- Holds a levelling screw, M24 × 2, upright inside the end of a hollow aluminium beam.
- The screw comes up through a 25 mm hole in the beam's 12 mm floor. Its top stands 38 to 68 mm above the floor's inner face over the levelling range, and the thread must stay fully engaged throughout.
- The foot pushes up with 345 N, which this part passes to the beam.
- Room from the screw's axis: 42 mm to the front wall, 33 to the back wall, 25 to the next unit inboard. It slides in from the open end.
- The beam's underside is a seating face and must stay flat.
- Used outdoors; 2,000 a year.

The screw's lowest position sets the height. Its top is then 38 mm above the floor, so a 35 mm block is still filled with thread, with 3 mm over for the screw's chamfer. That is nearly one and a half diameters of guidance, which keeps the foot upright.

The block is 34 mm square, which fits between the walls and clears the next unit by 8 mm. I mill it from 6061-T6 square bar and anodise it; at 345 N a stronger alloy would gain nothing.

The foot pushes the block away from the floor, so its screws work in tension. Four M4 threads, tapped 12 deep from below at ±13 mm, share the load at 86 N each. Their heads can sink into the floor and leave the underside flat. The M24 thread is chamfered at both ends, and the block's corners are cut by 1.5 mm.

The part in CadQuery (millimetres):

```python
"""Foot block."""

import math
import cadquery as cq

SIDES = (-1, 1)
PITCH = {3: 0.5, 4: 0.7, 5: 0.8, 6: 1, 8: 1.25, 10: 1.5, 24: 3}  # ISO 261 coarse
TAP_DRILL = {3: 2.5, 4: 3.3, 5: 4.2, 6: 5, 8: 6.8, 10: 8.5, 24: 21}
DRILL_POINT = 140
SMALL_EDGE = 0.5
BLOCK_W, BLOCK_H, BLOCK_CORNER = 34, 35, 1.5
BLOCK_SCREW = 4
BLOCK_TAPPED = 12
BLOCK_SCREWS = [(a * 13, b * 13) for a in SIDES for b in SIDES]
SPINDLE_D = 24


def tan(degrees):
    return math.tan(math.radians(degrees))


def point_length(diameter):
    """Length of a drill's point."""
    return diameter / 2 / tan(DRILL_POINT / 2)


def drilled_depth(thread, tapped):
    """Depth of the tap drill under a blind thread."""
    return tapped + 3 * PITCH[thread]


def blind_thread(thread, tapped):
    """The space of a blind threaded hole, going up from the origin."""
    drill = TAP_DRILL[thread]
    depth = drilled_depth(thread, tapped)
    return (
        cq.Workplane("XZ")
        .polyline([
            (0, 0), (thread / 2, 0), (thread / 2, tapped), (drill / 2, tapped),
            (drill / 2, depth), (0, depth + point_length(drill))])
        .close()
        .revolve(360, (0, 0), (0, 1))
    )


block = (
    cq.Workplane("XY")
    .box(BLOCK_W, BLOCK_W, BLOCK_H, centered=(True, True, False))
    .edges("|Z").chamfer(BLOCK_CORNER)
    .faces(">Z").workplane(origin=(0, 0, BLOCK_H)).hole(SPINDLE_D)
    .faces("<Z or >Z").edges("%CIRCLE").chamfer(SMALL_EDGE)
)

screw_hole = blind_thread(BLOCK_SCREW, BLOCK_TAPPED).val()
screw_holes = (
    cq.Workplane("XY")
    .pushPoints(BLOCK_SCREWS)
    .eachpoint(lambda loc: screw_hole.moved(loc))
)

result = block.cut(screw_holes)
```
